There is a shallow gap above the bar stack in our busway housing that needs filling, at two places per product, 6,000 a year. Each gap is 22.8 wide between the aluminium side walls and 145 long. Its height is nominally 1.1, from the taped top of the stack to the underside of the cover, and it varies with the stack and the extrusions. Along its long sides the gap opens out: the taped stack's upper edges are rounded by 2.9 on the neutral side and 0.9 on the earth side, and the walls' upper edges by 1.

The filler has to hold the stack down on its hard support below, yet it must never keep the cover from seating on the side channels. One end of the gap faces an opening that is later filled with thixotropic potting compound, which must not run in along the stack. The bars may reach about 60 °C. The filler goes on before the side walls and the cover do, with the stack open from above, and must stay put.

A hard strip would either rattle or hold the cover off, since the gap's height varies. Closed-cell EPDM foam gives way and still pushes back, and its closed cells do not soak up the potting.

The strip is 1.5 thick when free and is squeezed to 1.1, or 27%. If the gap grows by 0.2 it is still squeezed by 13%. It is 22.8 wide and 145 long, the full size of the gap between the walls' flat faces. Alone it does not dam the end toward the opening: on the neutral side the tape's round edge drops away from the foam and leaves a groove 1.3 wide and up to 1.7 high, and over each wall's rounded edge a groove of up to 1 by 1 stays open. Under the tape, the hollows between the bars' round edges, 4.8 wide and 2.4 deep, are open at that end too, and no strip above the tape can close them. The compound has to stop in all of these by its own stiffness, so it must remain a thixotropic grade; a self-levelling one would run in. The hollows' area is 0.2 times their perimeter, and the compound stands 6 above their bottom. A grade that stays 1 thick on an upright wall therefore creeps only 6 x 0.2 / 1 = 1.2 into them by its weight, and less into the grooves.

It is die-cut from self-adhesive sheet, which holds it on the tape until the cover is on. The corners have a radius of 1.

CAD program (OpenSCAD, mm):

```openscad
// Top liner. Foam from web to web over a binding, at its free thickness

$fn = 96;

housing_l = 500;
bar_t = 4;
earth_t = 2;
film = 0.4;  // two full turns of 0.2 polyester, which start and end under the bar's lower edge: no lap adds to the stack's width
binding_t = 0.5;  // two butted layers of 0.25 tape
nip = 0.1;  // by which the closing jig beds each web into the films, from throat to throat
stack_pitch = bar_t + 2 * film;
stack_w = 4 * stack_pitch + earth_t + 2 * film;
tip_r = 1;
window_l = 190;
web_x = stack_w / 2 + binding_t - nip;
throat_l = 10;
foam_t = 1.5;
binding_l = (housing_l - window_l) / 2 - throat_l;

module strip() {
    linear_extrude(foam_t)
        offset(r = tip_r)
            offset(delta = -tip_r)
                square([2 * web_x, binding_l], center = true);
}

strip();
```
